A drone's arm swings open against a fixed horn and has to be locked there by hand. The part slides along the arm until it surrounds both, and a cam lever then tightens it. Dimensions are from the arm's axis.
- Arm: 33 mm barrel at the lock, 32.6 mm where the part waits when open; travel 50 mm.
- Horn: lies against the barrel's side, 4 mm thick and 18 high, with square long edges. It offers 14 mm of length. Its free tip is bevelled, 2.5 mm above and below, and so turns the part true and leads it on.
- Lever: 14 mm wide. It presses on a flat 17 mm above the axis and 26.5 mm to the horn's side, and pulls on an M3 screw that passes down there.
- Load: 5.5 N·m of rotor yaw about a pivot 43 mm away, either way, and some lift moment.
- Left and right arms are mirror images; one part should serve both.
- Outdoor use, many cycles a day. 400 a year.

Yaw asks for 5.5 / 0.043 = 128 N; once clamped, the collar also shares the lift moment. It is milled from 7075-T6, 14 mm wide to use the whole horn. The bore is 33.1 mm and the slot for the horn 18.1 mm high: 0.05 mm of play a side, which the lever closes.

A 2 mm slit runs out between two ears on the horn's side. The upper ear has a clearance hole and the lever's flat; the lower one is tapped M3 over 8 mm. The wall round the barrel is just under 3 mm, thin enough to flex as the slit closes.

The horn's edges are square and a cutter leaves a radius, so a 3.2 mm relief is drilled at each outer corner of the slot. Both ends of the bore have a 0.7 mm chamfer, because the collar is turned end for end on the opposite arm and must find its barrel either way.

The part in OpenSCAD (millimetres):

```openscad
// Arm collar. Slides over the fixed horn and holds the arm against it.

$fn = 180;

HORN_T = 4;
HORN_H = 18;
ARM_COLLAR_W = 14;
COLLAR_WALL = 2.5;
COLLAR_PLAY = 0.05;
CLAMP_Y = 26.5;
CLAMP_END = 31.5;
CLAMP_SLIT = [2, 4];
CLAMP_THREAD = -7;
ARM_CLAMP_TOP = 17;
ARM_CLAMP_FOOT = -6;
ARM_R = 16.5;
THREAD = 3;
CLEAR = 3.4;
LEAD = 0.7;
eps = 0.01;

way = ARM_R + HORN_T + COLLAR_PLAY;
high = HORN_H / 2 + COLLAR_PLAY;
bore_r = ARM_R + COLLAR_PLAY;

function arc(centre, r, from, to, steps = 24) =
    [for (k = [0:steps])
        let (a = from + (to - from) * k / steps)
        centre + r * [cos(a), sin(a)]];

// Stands a profile drawn in (y, z) up along x.
module along_x() {
    rotate([90, 0, 90]) children();
}

// Two ears across a slit, on the collar's +y side.
module clamp_ears(top, foot, flank) {
    polygon(concat(
        [[14, foot - 3], [flank, foot - 3]],
        arc([flank + 2.6, foot - 2.6], 2.6, 180, 90),
        arc([CLAMP_END - 3, foot + 3], 3, -90, 0),
        [[CLAMP_END, top], [6, top]]
    ));
}

module clamp_holes(width, top) {
    translate([width / 2, CLAMP_Y, CLAMP_SLIT[1] - eps])
        cylinder(d = CLEAR, h = top - CLAMP_SLIT[1] + 2 * eps);
    translate([width / 2, CLAMP_Y, CLAMP_THREAD])
        cylinder(d = THREAD, h = CLAMP_SLIT[0] - CLAMP_THREAD + eps);
}

module profile() {
    difference() {
        union() {
            circle(ARM_R + COLLAR_WALL + 0.5);
            offset(r = 3) offset(delta = -3)
                polygon([[8, -16], [way + 3, -13], [way + 3, 0], [8, 0]]);
            clamp_ears(ARM_CLAMP_TOP, ARM_CLAMP_FOOT, way + 3);
        }
        circle(bore_r);
        translate([0, -high]) square([way, 2 * high]);
        // corner reliefs
        for (side = [-1, 1])
            translate([way - 1, side * (high - 1)]) circle(d = 3.2);
        translate([10, CLAMP_SLIT[0]])
            square([CLAMP_END - 10 + eps, CLAMP_SLIT[1] - CLAMP_SLIT[0]]);
    }
}

difference() {
    along_x() linear_extrude(ARM_COLLAR_W) profile();

    // lead-in at both ends of the bore
    along_x() {
        translate([0, 0, -eps])
            cylinder(r1 = bore_r + LEAD + eps, r2 = bore_r - eps, h = LEAD + 2 * eps);
        translate([0, 0, ARM_COLLAR_W - LEAD - eps])
            cylinder(r1 = bore_r - eps, r2 = bore_r + LEAD + eps, h = LEAD + 2 * eps);
    }

    clamp_holes(ARM_COLLAR_W, ARM_CLAMP_TOP);
}
```
